- Houses a laser dust sensor at the top of a drone's mast, in free air.
- The sensor is 48 x 37 x 12 mm, weighs 28 g and lies flat on 1 mm adhesive tape. Its front face has the air inlets left of centre and its fan's outlet right of centre. The two streams must not mix.
- A plug of 9 x 3.4 mm enters the sensor's rear face; its lead comes up from below, behind the mast.
- The mast is a tube 8 mm in diameter, ending 6 mm below the box's floor.
- Hard landings push box and sensor sideways with about 4 N.
- Dry weather only. Twelve a year, to be made cheaply in the group's own workshop.

The workshop's filament printer makes this box without an outside order, in PETG. It is 74 x 60 x 32 mm with 2 mm walls and an open top, which dry weather allows. Printed rim down, it keeps its support inside.

Spoked vents, 22 mm across, open the front and back. Behind the front vent's upright spoke a thin baffle reaches to 0.4 mm from the sensor's face, between inlets and outlet. The box is open above it, so the separation is to be tested.

Two ribs place the sensor sideways with 0.3 mm of play each. It sits 6 mm forward of the middle, which leaves room behind for the plug. A 10 mm hole in the floor lets the plug through, since its diagonal is 9.6 mm.

The socket below is 19 mm outside and holds 32 mm of the mast, four diameters. It is drilled to 8.2 mm for a glued fit. A landing loads its upper end with about 4 × 49/32 = 6 N.

The model, in OpenSCAD:

```openscad
// Sensor box.

$fn = 96;

TAPE_T = 1;
MAST_D = 8;
SOCKET_PLAY = 0.2;
BOX_SIZE = [74, 60, 32];
BOX_WALL = 2;
SOCKET_D = 19;
SOCKET_H = 38;
SOCKET_DEPTH = 32;
VENT_D = 22;
VENT_SPOKE = 3.2;
VENT_HUB = 8;
SENSOR_SIZE = [48, 37, 12];  // PMS7003
SENSOR_Y = -6;
SENSOR_LEAD_Y = 22;
eps = 0.01;

wide = BOX_SIZE[0];
deep = BOX_SIZE[1];
high = BOX_SIZE[2];
bore = (MAST_D + SOCKET_PLAY) / 2;

module shell() {
    difference() {
        translate([-wide / 2, -deep / 2, 0])
            cube(BOX_SIZE);
        translate([BOX_WALL - wide / 2, BOX_WALL - deep / 2, BOX_WALL])
            cube([wide - 2 * BOX_WALL, deep - 2 * BOX_WALL, high]);
        // a spoked vent in the front and in the back
        translate([0, 0, high / 2])
            rotate([90, 0, 0])
                linear_extrude(2 * deep, center = true)
                    vent();
    }
}

module vent() {
    difference() {
        circle(d = VENT_D);
        circle(d = VENT_HUB);
        for (angle = [30, 90, 150])
            rotate(angle)
                square([VENT_D + 2, VENT_SPOKE], center = true);
    }
}

module socket() {
    // A half section (radius, z) to revolve.
    rotate_extrude()
        polygon([
            [0, eps], [0, SOCKET_DEPTH - SOCKET_H], [bore, SOCKET_DEPTH - SOCKET_H],
            [bore, 0.6 - SOCKET_H], [bore + 0.6, -SOCKET_H],
            [SOCKET_D / 2, -SOCKET_H], [SOCKET_D / 2, eps]
        ]);
}

// ribs that locate the sensor
module ribs() {
    for (side = [1, -1])
        translate([side * (SENSOR_SIZE[0] / 2 + 1.3) - 1, SENSOR_Y - 12, BOX_WALL - eps])
            cube([2, 24, 5 + eps]);
}

// a baffle keeps the sensor's exhaust from its inlets
module baffle() {
    wall = BOX_WALL - deep / 2;
    face = SENSOR_Y - SENSOR_SIZE[1] / 2 - 0.4;
    top = BOX_WALL + TAPE_T + SENSOR_SIZE[2];
    translate([-VENT_SPOKE / 2, 0, 0])
        rotate([90, 0, 90])
            linear_extrude(VENT_SPOKE / 2)
                polygon([
                    [wall - eps, BOX_WALL - eps], [face, BOX_WALL - eps],
                    [face, top], [wall, top + 4], [wall - eps, top + 4]
                ]);
}

difference() {
    union() {
        shell();
        socket();
        ribs();
        baffle();
    }
    translate([0, SENSOR_LEAD_Y, -eps])
        cylinder(r = 5, h = BOX_WALL + 2 * eps);  // the sensor's plug passes here
}
```
